- Connects a robot's tool adapter to the two long rails of a vacuum gripper. Datum: the adapter's axis; X along the rails.
- Above: adapter face 104 mm across, pilot 54 x 4 mm, six M8 threads on an 80 mm circle (first at 30° from X), two 10 mm dowels at X = ±40 that stand out 10 mm.
- Below: two slotted rails, 30 mm wide and 60 mm high, centred at Y = ±30. Slot nuts with M6 threads at X = ±82 and ±102.
- Clamping straps under the rails pull on M8 screws at (±110, ±52).
- A tube clip needs an M6 thread at (120, -28) on top.
- Loads: 1,500 N m of twist at peak, reversing; 2.4 kN of pull from the suction cups.
- Indoors, some oil. 1,200 a year.

Twist is the hard load. Through two dowels 80 mm apart it comes to 1,500 / 0.08 = 19 kN each. Over 10 mm of engagement a 10 mm dowel presses the hole with 188 MPa, which 6061-T6 bears. The screws then needn't carry it by friction. But both dowels must bear, and a pilot with two round dowels leaves no room for holes that scatter. So the plate is screwed to its adapter before the dowels go in, the reamer is run through the plate into the adapter, and the two stay a pair.

The part is flat with holes, so it is sawn from 130 x 20 mm flat bar to 300 mm and drilled from both faces. The width leaves 8.5 mm of metal outside the holes of the strap screws, which pass 3 mm outside the rails.

The 20 mm thickness lets every screw head sink that must. The six adapter screws come from below in 22 mm counterbores, wide enough for heavy washers, so nothing stands out toward the rails. The eight rail screws sit in 11 mm counterbores over 8 mm of plate. The pilot recess is 5 mm deep, so the faces meet before the pilot bottoms.

The model, in build123d:

```python
"""Beam plate."""

import math
from collections import namedtuple
from build123d import *

LEAD = 0.5  # lead-in chamfer
PITCH = {3: 0.5, 4: 0.7, 5: 0.8, 6: 1, 8: 1.25, 10: 1.5, 12: 1.75, 16: 2}
CLEARANCE = {3: 3.4, 4: 4.5, 5: 5.5, 6: 6.6, 8: 9, 10: 11, 12: 13.5, 16: 17.5}
DRILL_POINT = 140
DOWEL_D, DOWEL_L = 10, 20
CENTRE = ((0, 0),)


def along_z(x=0, y=0):
    return Plane((x, y, 0), (1, 0, 0), (0, 0, 1))


Z = along_z()


def polar(radius, angles):
    return [(radius * math.cos(math.radians(a)), radius * math.sin(math.radians(a))) for a in angles]


def ring(radius, count):
    """A bolt circle that leaves the first axis free for a dowel."""
    return polar(radius, [(k + 0.5) * 360 / count for k in range(count)])


def corners(u, v, *radius, about=(0, 0)):
    return [(about[0] + a * u, about[1] + b * v, *radius) for a, b in ((1, 1), (-1, 1), (-1, -1), (1, -1))]


def mirrored(half):
    return half + [(-p[0], *p[1:]) for p in reversed(half)]


def at(axis, height=0, points=CENTRE, way=1, spin=0):
    """Places on a face across an axis; their z points out of the face, with the axis (way 1) or against it."""
    return [axis.location * Pos(u, v, height) * Rot(0, 0, spin) * Rot(0 if way > 0 else 180, 0, 0) for u, v in points]


def outline(points, plane=Z):
    """A face through corners (u, v) or rounded corners (u, v, radius)."""
    spots, ends, edges = [Vector(p[0], p[1]) for p in points], [], []
    for k, corner in enumerate(spots):
        if len(points[k]) < 3:
            ends.append([corner])
            continue
        a, b = (spots[k - 1] - corner).normalized(), (spots[(k + 1) % len(spots)] - corner).normalized()
        half, radius = math.acos(a.dot(b)) / 2, points[k][2]
        crown = corner + (a + b).normalized() * (radius / math.sin(half) - radius)
        ends.append([corner + a * (radius / math.tan(half)), crown, corner + b * (radius / math.tan(half))])
    for k, end in enumerate(ends):
        if (ends[k - 1][-1] - end[0]).length > 1e-6:
            edges.append(Edge.make_line(ends[k - 1][-1], end[0]))
        if len(end) == 3:
            edges.append(Edge.make_three_point_arc(*end))
    return plane * Face(Wire(edges))


def turn(profile, axis=Z, mode=Mode.ADD):
    """Revolves a profile of (radius, height) about an axis."""
    sketch = outline(profile, Plane(axis.origin, axis.x_dir, -axis.y_dir))
    return revolve(sketch, Axis(axis.origin, axis.z_dir), mode=mode)


def disc(d, low, high, axis=Z, mode=Mode.ADD, bore=0):
    return turn([(bore / 2, low), (d / 2, low), (d / 2, high), (bore / 2, high)], axis, mode)


def slab(points, axis, start, end, edge=0, draft=0, both=False, mode=Mode.ADD):
    """Extrudes an outline from start to end, with draft, and rounds the far edge or both."""
    way = axis.z_dir * math.copysign(1, end - start)
    sketch = outline(points, axis.offset(start))
    sketch = sketch if sketch.normal_at().dot(way) > 0 else outline(points[::-1], axis.offset(start))
    solid = extrude(sketch, abs(end - start), taper=draft, mode=Mode.PRIVATE).solid()
    if edge:
        faces = solid.faces().sort_by(Axis((0, 0, 0), way))
        solid = solid.fillet(edge, [*faces[-1].edges(), *(faces[0].edges() if both else ())])
    return add(solid, mode=mode)


Cut = namedtuple("Cut", "kind places d depth above inner pitch", defaults=(0, 0, 0, 0))


def seat(places, d, depth, cored=0):
    """A fitting bore with a lead-in."""
    return Cut("seat", places, d, depth, 0, cored)


def spot(places, d, above):
    """A counterbore or spot face, down to the places."""
    return Cut("spot", places, d, 0, above)


def drill(places, d, depth, above=0):
    return Cut("drill", places, d, depth, above)


def ream(places, d=DOWEL_D, depth=DOWEL_L / 2 + 1):
    return Cut("ream", places, d, depth)


def tap(places, d, depth, pitch=0):
    return Cut("tap", places, d, depth, 0, 0, pitch or PITCH[d])


def core_hole(cut):
    """Diameter and depth of the drilled hole under a tap or reamer."""
    if cut.kind == "tap":
        return round((cut.d - cut.pitch) * 20) / 20, cut.depth + 3 * cut.pitch
    return (cut.d - 0.3, cut.depth + 1) if cut.kind == "ream" else (cut.d, cut.depth)


def point_length(d):
    return d / 2 / math.tan(math.radians(DRILL_POINT / 2))


def cutter(cut):
    """The room that a cut takes away."""
    top = cut.above + 0.5
    with BuildPart() as room:
        if cut.kind == "skim":
            slab(corners(cut.d[0] / 2, cut.d[1] / 2), Z, 0, top)
        elif cut.kind in ("face", "spot"):
            disc(cut.d, 0, top)
        elif cut.kind == "groove":
            disc(cut.d, -cut.depth, top, bore=cut.inner)
        elif cut.kind == "spigot":
            r = cut.inner / 2
            turn([(r, 0), (cut.d / 2, 0), (cut.d / 2, top), (r - LEAD - 0.5, top), (r, cut.above - LEAD)])
        elif cut.kind == "seat":
            r = cut.d / 2
            turn([(0, -cut.depth), (r, -cut.depth), (r, -LEAD), (r + LEAD + 0.2, 0.2), (0, 0.2)])
        else:
            d, depth = core_hole(cut)
            mouth = [] if cut.kind == "drill" else [(d / 2, -cut.depth), (cut.d / 2, -cut.depth)]
            turn([(0, -depth - point_length(d)), (d / 2, -depth), *mouth, (cut.d / 2, top), (0, top)])
    return room.part.solid()


def machine(cuts):
    if cuts:
        add([place * tool for cut, tool in zip(cuts, map(cutter, cuts)) for place in cut.places], mode=Mode.SUBTRACT)


TOP_T = 20
RAIL_Y = 30
SPOOL_BOLTS, SPOOL_HEADS, STRAP_X, STRAP_Y = ring(40, 6), 12.5, 110, 52
SPOOL_PILOT, SPOOL_PILOT_H, SPOOL_DOWELS = 54, 4, mirrored([(40, 0)])
ANGLE_T = 8
BEAM_CLIP = (120, -28)
SLOT_NUT_HOLES, RAIL_NUTS = [(0, -10), (0, 10)], corners(92, RAIL_Y)  # screws into the rails' top slots
RAIL_BOLTS = [(x + along, y) for x, y in RAIL_NUTS for _, along in SLOT_NUT_HOLES]
BEAM_PLATE_CUTS = [spot(at(Z, SPOOL_HEADS, SPOOL_BOLTS, -1), 22, SPOOL_HEADS), tap(at(Z, TOP_T, [BEAM_CLIP]), 6, 13),
                   seat(at(Z, TOP_T), SPOOL_PILOT, SPOOL_PILOT_H + 1), ream(at(Z, TOP_T, SPOOL_DOWELS), depth=TOP_T),
                   drill(at(Z, 0, SPOOL_BOLTS + corners(STRAP_X, STRAP_Y), -1), CLEARANCE[8], TOP_T + 1),
                   spot(at(Z, ANGLE_T, RAIL_BOLTS), 11, TOP_T - ANGLE_T), drill(at(Z, ANGLE_T, RAIL_BOLTS), CLEARANCE[6], ANGLE_T + 1)]
BEAM_PLATE = (300, 130, TOP_T)
size = BEAM_PLATE
cuts = BEAM_PLATE_CUTS

with BuildPart() as part:
    Box(*size, align=(Align.CENTER, Align.CENTER, Align.MIN))
    machine(cuts)

result = part.part
```
